- Turned by a servo, this crank swings one finger of a gripper and drives a second crank the opposite way at equal speed.
- Datum: the servo axis; +x points to the second crank's axis, 30 mm away.
- Servo disc: 20 mm, with M3 threads at y = ±7. The head of its centre screw, 5.6 mm across, stands above the disc.
- Finger pivot: at (0, -30) with the gripper shut, on a 4.56 mm steel journal 2.7 mm long, which needs about 0.2 mm of end play.
- Travel: 60 degrees clockwise to open, and up to 3 degrees past shut.
- The centre distance may vary by 0.2 mm.
- Worst load: 2.0 N m, all of it either at the finger pivot, with up to 355 N along the arm as well, or through the second crank.
- Made at 600 a year; runs dry.

Equal and opposite motion at 30 mm centres calls for two gears of 15 mm pitch radius. I cut the teeth in one piece with the arm, by laser from 2.5 mm 6061-T6. A separate gear would need its own fixing, and hobbing isn't worth it at this speed and load.

Module 1.5 with 20 teeth to the full circle gives teeth large enough for a laser. Passing all the torque, a tooth takes 2000 / 14.1 = 142 N, reckoned at the base circle. At the tip, 123 N of this acts crosswise, 3.7 mm above the tooth's foot, which is 2.2 mm thick: 6 x 123 x 3.7 / (2.5 x 2.2 x 2.2) = 226 MPa. That is barely under the 240 MPa at which 6061-T6 may yield, and the corners at the foot are drawn sharp. Before the crank is made, they need a 0.6 mm radius, which lowers the stress to about 180 MPa and stays clear of the other gear's tips. Each tooth is thinned by 0.15 mm, so small errors of centre distance don't jam the pair. Only nine teeth are cut, which covers the travel with some to spare at each end.

The arm is 9 mm wide. A blocked finger pushes it with 67 N, 17.5 mm beyond the hub's edge, which gives 35 MPa; the force along the arm adds 355 / (9 x 2.5) = 16 MPa. A 10 mm radius blends its outer side into the hub.

The centre hole is 8 mm and clears the screw head. The finger's eye is reamed to 4.6 mm, for 0.04 mm of play.

CAD program (OpenSCAD, mm):

```openscad
// Driven crank.

$fn = 96;

PILOT = 8;
PATTERN_R = 7;
M3_HOLE = 3.2;
CLAW_T = 2.5;
MODULE = 1.5;
TEETH = 20;
BACKLASH = 0.15;
HUB_R = 12.5;
CRANK = 30;
CRANK_W = 9;
CRANK_BLEND = 10;
EYE_HOLE = 4.6;
eps = 0.01;

pitch = MODULE * TEETH / 2;
base = pitch * cos(20);

// Angles in degrees.
function involute(a) = tan(a) * 180 / PI - a;
function half(r) = (PI * MODULE / 2 - BACKLASH) / (2 * pitch) * 180 / PI
    + involute(20) - involute(acos(min(base / r, 1)));
function flank(r) = r * [cos(half(r)), sin(half(r))];

// Centre of the circle through three points.
function arc_centre(a, b, c) =
    let (p = b - a, q = c - a, d = 2 * (p.x * q.y - p.y * q.x))
    a + [q.y * (p * p) - p.y * (q * q), p.x * (q * q) - q.x * (p * p)] / d;

// Points of the arc from a through b to c.
function arc(a, b, c, steps = 12) =
    let (
        m = arc_centre(a, b, c),
        r = norm(a - m),
        from = atan2(a.y - m.y, a.x - m.x),
        to = atan2(c.y - m.y, c.x - m.x)
    )
    [for (i = [0:steps]) let (t = from + (to - from) * i / steps) m + r * [cos(t), sin(t)]];

// One involute tooth on +x, 20 degrees; each flank is an arc through three points of the involute.
module tooth() {
    root = HUB_R - 0.5;
    tip = pitch + MODULE;
    side = concat([flank(root)], arc(flank(base), flank(pitch + MODULE / 4), flank(tip)));
    polygon(concat(side, [for (i = [len(side) - 1:-1:0]) [side[i].x, -side[i].y]]));
}

// Fills the corner between the hub and the arm, on the outer side.
module blend(outer) {
    x = CRANK_W / 2 + CRANK_BLEND;
    y = -sqrt(pow(HUB_R + CRANK_BLEND, 2) - x * x);
    difference() {
        polygon([[0, 0], [outer * x, y], [outer * CRANK_W / 2, y]]);
        translate([outer * x, y]) circle(CRANK_BLEND);
    }
}

// A toothed crank with its arm toward -y; count teeth, the first at that angle from +x.
// On the outer side the arm blends into the hub.
module crank(first, count, outer) {
    difference() {
        union() {
            circle(HUB_R);
            hull()
                for (y = [0, -CRANK])
                    translate([0, y]) circle(d = CRANK_W);
            blend(outer);
            for (k = [0:count - 1])
                rotate(first + k * 360 / TEETH) tooth();
        }
        for (y = [PATTERN_R, -PATTERN_R])
            translate([0, y]) circle(d = M3_HOLE);
        translate([0, -CRANK]) circle(d = EYE_HOLE);
    }
}

difference() {
    linear_extrude(CLAW_T) crank(-2.5 * 360 / TEETH, 9, -1);
    // clears the head of the disc's centre screw
    translate([0, 0, -eps]) cylinder(d = PILOT, h = CLAW_T + 2 * eps);
}
```
